- Protects the row of plugs at the back of a cart drive from hosing (IP66).
- Datum: the drive's rear face (y 0), its centre line, and heights above the wheel's axis.
- Sockets: four in a row, x -33 to 33, heights 75.6 to 86.3 mm. Their plugs must pass with the cover in place.
- Foam gasket round them: 71.4 mm wide, heights 72.9 to 89.9, 4 mm thick; to be squeezed to 2.7.
- Two posts with M4 inserts end at y 19, x ±27, height 66.5.
- The housing below the gasket lies at y 1.5.
- A split rubber seal closes the cables' exit; its groove takes a 2.2 mm wall.
- Room: 80 mm wide, y up to 30, heights 52 to 91; the housing's round hump lies below.
- -20 to 60 °C. 2,000 a year.

Squeezing the foam evenly decides the shape. The cover is a shallow box, 72 mm wide and 36 mm high, whose back rests on the two posts. Its rim then stands 2.7 mm off the drive's face, and the screws can't crush the foam further.

The posts lie below the gasket, so tightening would tip the cover. Two small heels at the lower corners reach down to the housing and stop that. A cross rib at 73.9 mm closes the socket chamber from below; under it the box is open.

The back has a window of 65.4 x 11 mm, level with the sockets, so plugs go straight through before the seal is fitted. The wall is 2.2 mm, as the seal's groove asks.

It is moulded in PC-ABS V0, tough and flame-retardant. The sides have 1° of draft, and the core also shuts the open side, so the tool needs no slide.

The model, in build123d:

```python
"""Cable cover. Here y starts at the wheel's face, so the drive's rear face (the brief's y 0) lies at y 187; x and z are the brief's."""

import math
from functools import cache
from build123d import *

DRAFT = 0.6  # degrees, mouldings
CLEAR = {3: 3.4, 4: 4.5, 5: 5.5}
TAIL_Y = 187.0
BACK_Y = TAIL_Y + 1.5
PORT_GASKET_SEAT = 2.7
LID_X, LID_Z, LID_Y, LID_POST, LID_T, LID_DRAFT = 36.0, (54.0, 90.0), 206.0, (27.0, 66.5), 2.2, 1.0  # cable cover
LID_RIM_Y, LID_RIB_Z, LID_RIB_W = TAIL_Y + PORT_GASKET_SEAT, 73.9, 1.4
ENTRY_Z, ENTRY_WINDOW = 81.2, (65.4, 11.0)  # the cart's plugs pass through this window; a split seal then closes it round their cables


def lean(length, angle=DRAFT):
    return length * math.tan(math.radians(angle))


def both(points):
    """The points and their mirror images in x."""
    return [(s * p[0], *p[1:]) for p in points for s in (-1, 1)]


def mirrored(half):
    """A whole outline from its right half."""
    return [*half, *((-p[0], *p[1:]) for p in reversed(half))]


def trace(corners, closed=True):
    """Lines and arcs (start, end, centre or None) through corners (a, b) or (a, b, radius)."""
    stops = []
    for i, corner in enumerate(corners):
        here = Vector(*corner[:2])
        if len(corner) == 2 or not closed and i in (0, len(corners) - 1):
            stops.append((here, here, None))
            continue
        back, on = ((Vector(*corners[k % len(corners)][:2]) - here).normalized() for k in (i - 1, i + 1))
        half = math.radians(back.get_angle(on)) / 2
        leg = corner[2] / math.tan(half)
        stops.append((here + back * leg, here + on * leg, here + (back + on).normalized() * (corner[2] / math.sin(half))))
    path = []
    for i, stop in enumerate(stops):
        if stop[2] is not None:
            path.append(stop)
        if closed or i + 1 < len(stops):
            path.append((stop[1], stops[(i + 1) % len(stops)][0], None))
    return path


def outline(corners, plane=Plane.XY):
    """A closed sketch through corners, rounded where they name a radius."""
    with BuildSketch(plane) as sketch:
        with BuildLine():
            for start, end, centre in trace(corners):
                if centre is None:
                    Line(start, end)
                else:
                    ThreePointArc(start, centre + (start + end - centre * 2).normalized() * (start - centre).length, end)
        make_face()
    return sketch.sketch


def section(corners):
    """Half of a round piece's section, as (radius, z)."""
    return outline(corners, Plane.XZ)


def across(y):
    """The plane square to the wheel's axis at y, with x to the right and z up."""
    return Plane.XZ.offset(-y)


def box_corners(x, y, radius):
    return [(x[0], y[0], radius), (x[1], y[0], radius), (x[1], y[1], radius), (x[0], y[1], radius)]


@cache
def peg(r0, r1, z0, z1):
    """A boss or a cored hole on the z axis."""
    with BuildPart() as part:
        revolve(section([(0, z0), (r0, z0), (r1, z1), (0, z1)]), Axis.Z)
    return part.part


def peg_y(r0, r1, y0, y1):
    return peg(r0, r1, y0, y1).rotate(Axis.X, -90)


def rib(start, end, tip_z, root_z, width, draft=1.5):
    """A drafted rib from start to end (x, y), as wide as width at its tip."""
    way = Vector(*end) - Vector(*start)
    root = width / 2 + lean(abs(root_z - tip_z), draft)
    plane = Plane((*start, 0), x_dir=Vector(0, 0, 1).cross(way), z_dir=way)
    with BuildPart() as part:
        extrude(outline([(-width / 2, tip_z), (width / 2, tip_z), (root, root_z), (-root, root_z)], plane), way.length, dir=way.normalized())
    return part.part


def prism_y(corners, y0, y1, draft=0.0):
    """A shape square to the wheel's axis, drawn from y0 to y1; a positive draft narrows it on the way."""
    with BuildPart() as part:
        sketch = outline(corners, across(y0))
        extrude(sketch, abs(y1 - y0), dir=(0, math.copysign(1, y1 - y0), 0), taper=draft)
    return part.part


def cable_cover_room():
    with BuildPart() as part:
        add(prism_y(mirrored([(LID_X - LID_T, LID_Z[0] - 3), (LID_X - LID_T, LID_Z[1] - LID_T, 0.8)]), LID_RIM_Y, LID_Y, LID_DRAFT))
        add(rib((-LID_X, -LID_RIB_Z), (LID_X, -LID_RIB_Z), LID_RIM_Y, LID_Y, LID_RIB_W, 1).rotate(Axis.X, -90), mode=Mode.SUBTRACT)
    return part.part


def entry_window(margin=0.0):
    w, h = (size / 2 + margin for size in ENTRY_WINDOW)
    return box_corners((-w, w), (ENTRY_Z - h, ENTRY_Z + h), 1 + margin)


# Its rim and rib shut the sockets in, and two heels keep it from tipping on its screws. The cart's cables leave through the seal in its back.
with BuildPart() as part:
    add(prism_y(mirrored([(LID_X, LID_Z[0]), (LID_X, LID_Z[1], 3)]), LID_RIM_Y, LID_Y + LID_T, LID_DRAFT))
    add(cable_cover_room(), mode=Mode.SUBTRACT)
    add(prism_y(entry_window(), LID_Y, LID_Y + LID_T, -LID_DRAFT), mode=Mode.SUBTRACT)
    for x, z in both([(LID_X - LID_T / 2, LID_Z[0] + 3)]):
        add(prism_y(box_corners((x - 1, x + 1), (z - 2.5, z + 2.5), 0.5), LID_RIM_Y, BACK_Y, 3))
    for x, z in both([LID_POST]):
        add(peg_y(CLEAR[4] / 2, CLEAR[4] / 2, LID_Y, LID_Y + LID_T).translate((x, 0, z)), mode=Mode.SUBTRACT)

result = part.part
```
